- An undriven arm that swings beside a driven one and keeps a robot's platform level.
- Pivot, the datum: two flanged ball bearings, 7 mm outside, pushed in from both sides. Their flanges seat on faces 10 mm apart.
- Elbow centre at 300 mm: a solid end piece whose 7.8 mm square spigot starts 9 mm short of that centre and is 12 mm long. A 2 mm cross pin holds it, 15 mm short of the centre.
- Behind the pivot, counterweight plates lie on both faces, with M3 screws at 25 and 45 mm.
- The tail dips only 12° below level at its highest, with the hard stop pressed in. A servo bracket begins 63 mm away on that side, with its underside 18 mm below the pivot.
- Hard stop: up to 130 N on the underside at 176 mm.
- Quantity: one.

A 10 mm square tube with 1 mm walls fits both neighbours: its faces seat the bearing flanges, and its 8 mm inside takes the 7.8 mm spigot with 0.1 mm a side for glue. In the hard stop, 130 × 176 × 124/300 = 9.5 N m on 98 mm³ gives 97 MPa, which 6063-T6 bears.

The tail ends at 50 mm. A straight one carried on to 63 mm would still have its top only 8 mm below the pivot there, and would run into the servo bracket. The plates can crank down from the end instead.

The bearing holes are reamed to 6.99 mm through both walls in one pass, so the two bearings line up, and a small lead-in starts the press. The front end is sawn at 291 mm, against the end piece's shoulder, with the 2 mm pin hole 6 mm from the edge.

The part in CadQuery (millimetres):

```python
"""Levelling bar."""

import cadquery as cq

M3_CLEAR = 3.2
TUBE, WALL = 10, 1
LINK = 300
LEVELLING_TAIL = 50
BEARING_D = 7
PRESS, SEAT_LEAD_IN = 0.01, 0.2
SEAT_D = BEARING_D - PRESS
FITTING_NECK = 9
SPIGOT_LENGTH = 12
CROSS_PIN_D = 2
CROSS_PIN_AT = FITTING_NECK + SPIGOT_LENGTH / 2
LEVELLING_SCREWS = (25, 45)
LEVELLING_BAR = dict(start=-LEVELLING_TAIL, end=LINK - FITTING_NECK, seats=(0,),
                     across=[-r for r in LEVELLING_SCREWS], sized=[(LINK - CROSS_PIN_AT, CROSS_PIN_D)])


def drilled_tube(start, end, across=(), down=(), sized=(), seats=(), one_wall=()):
    """Square tube along X, with M3 holes across and down it. sized: (place, diameter) across; seats are reamed for the bearings; one_wall holes open the back wall only."""
    front = cq.Workplane("XZ", origin=(0, -TUBE / 2, 0))
    back = cq.Workplane("ZX", origin=(0, TUBE / 2, 0))
    top = cq.Workplane("XY", origin=(0, 0, TUBE / 2))
    tube = (
        cq.Workplane("YZ", origin=(start, 0, 0))
        .rect(TUBE, TUBE)
        .rect(TUBE - 2 * WALL, TUBE - 2 * WALL)
        .extrude(end - start)
    )
    for x, d in [*((x, M3_CLEAR) for x in across), *sized]:
        tube = tube.copyWorkplane(front).pushPoints([(x, 0)]).hole(d)
    for x in down:
        tube = tube.copyWorkplane(top).pushPoints([(x, 0)]).hole(M3_CLEAR)
    for x in seats:
        for side, place in ((front, (x, 0)), (back, (0, x))):
            tube = (
                tube.copyWorkplane(side)
                .pushPoints([place])
                .cskHole(SEAT_D, BEARING_D + 2 * SEAT_LEAD_IN, 90, depth=TUBE / 2)
            )
    for x, d in one_wall:
        tube = tube.copyWorkplane(back).pushPoints([(0, x)]).hole(d, TUBE / 2)
    return tube


result = drilled_tube(**LEVELLING_BAR)
```
